Design the body that holds a small window cell on a KF40 vacuum port. Datum: its sealing face, z = 0, with z toward the air.

- Port side, ISO 2861: rim 55 mm across, 3 mm thick; 15° clamp cone; neck 44.5 mm at most. A centring-ring lip, 41 mm across and 2 mm long, enters a 41.2 mm recess; the O-ring seals outside it.
- Cell, inserted from the air side: thin sleeve, 27.9 mm outside, its flat foot at z = 1 with a 22.9 mm bore. It widens to 31 mm from z = 8.9 to 10.4.

The foot gets a leak-tight joint at its bore, centred within 0.1 mm. Above z = 2.5 the sleeve must flex untouched, yet be shielded from side knocks. It pushes toward the port with 74 N. Bakes reach 150 °C. Our lathes can't cut face grooves. We need 1,000 a year.

The foot sits only 1 mm from the sealing face, so a plain counterbore for the centring ring would cut away its support. I make the recess a ring groove, 41.2 mm outside, 34 mm inside and 2.5 mm deep. The hub that remains carries a 1 mm shoulder with a 22.9 mm bore to match the foot.

A register 28 mm across and 1.2 mm high holds the foot within 0.05 mm of centre. A 45° lead-in opens it to 28.6 mm, clear of the flexing wall.

Higher up, a 34.8 mm bore leaves 1.9 mm round the sleeve's mouth. The collar round it is 38.1 mm outside, inside the neck limit, and ends at z = 10.7, just past the sleeve.

The material is 304L, which welds well and needs no coating in vacuum. The body is turned from bar, with all bores in one chucking to keep them in line. The groove is milled, and its edges have 0.2 mm chamfers to lead the ring in.

The model, in build123d:

```python
"""Flange. The sealing face lies on z = 0."""

from math import radians, tan
from build123d import *

RIM_D = 55
RIM_T = 3
RIM_R = 0.5
CONE_ANGLE = 15
GROOVE_D = 41.2  # takes the lip of the KF40 centring ring
GROOVE_INNER_D = 34  # leaves the hub that carries the sleeve's seat
GROOVE_DEPTH = 2.5
GROOVE_CHAMFER = 0.2  # lead-in for the ring
FLANGE_L = 10.7
COLLAR_D = 38.1
COLLAR_BORE = 34.8
COLLAR_DEPTH = 6.6
SEAT_D = 28.6
REGISTER_D = 28  # centres the sleeve's foot for its weld
REGISTER_H = 1.2
SHOULDER_T = 1
VIEW_D = 22.9  # clear view, through the shoulder and the sleeve's foot
LEAD_IN = (SEAT_D - REGISTER_D) / 2  # at 45 degrees, from the seat into the register
CONE_TOP = RIM_T + (RIM_D - COLLAR_D) / 2 * tan(radians(CONE_ANGLE))

with BuildPart() as flange:
    # Rim, clamp cone and collar
    with BuildSketch(Plane.XZ) as section:
        Polygon((0, 0), (RIM_D / 2, 0), (RIM_D / 2, RIM_T), (COLLAR_D / 2, CONE_TOP),
                (COLLAR_D / 2, FLANGE_L), (0, FLANGE_L), align=None)
        fillet(section.vertices().group_by(Axis.X)[-1].sort_by(Axis.Y)[-1], RIM_R)
    revolve(axis=Axis.Z)
    # Relief bore, sleeve seat, register and viewing bore
    with Locations((0, 0, FLANGE_L)):
        Hole(COLLAR_BORE / 2, COLLAR_DEPTH)
    with BuildSketch(Plane.XZ):
        top = SHOULDER_T + REGISTER_H
        Polygon((0, SHOULDER_T), (REGISTER_D / 2, SHOULDER_T), (REGISTER_D / 2, top), (SEAT_D / 2, top + LEAD_IN),
                (SEAT_D / 2, FLANGE_L), (0, FLANGE_L), align=None)
    revolve(axis=Axis.Z, mode=Mode.SUBTRACT)
    Hole(VIEW_D / 2)
    # Centring groove
    with BuildSketch():
        Circle(GROOVE_D / 2)
        Circle(GROOVE_INNER_D / 2, mode=Mode.SUBTRACT)
    extrude(amount=GROOVE_DEPTH, mode=Mode.SUBTRACT)
    chamfer(flange.edges(Select.LAST).group_by(Axis.Z)[0], GROOVE_CHAMFER)

result = flange.part
```
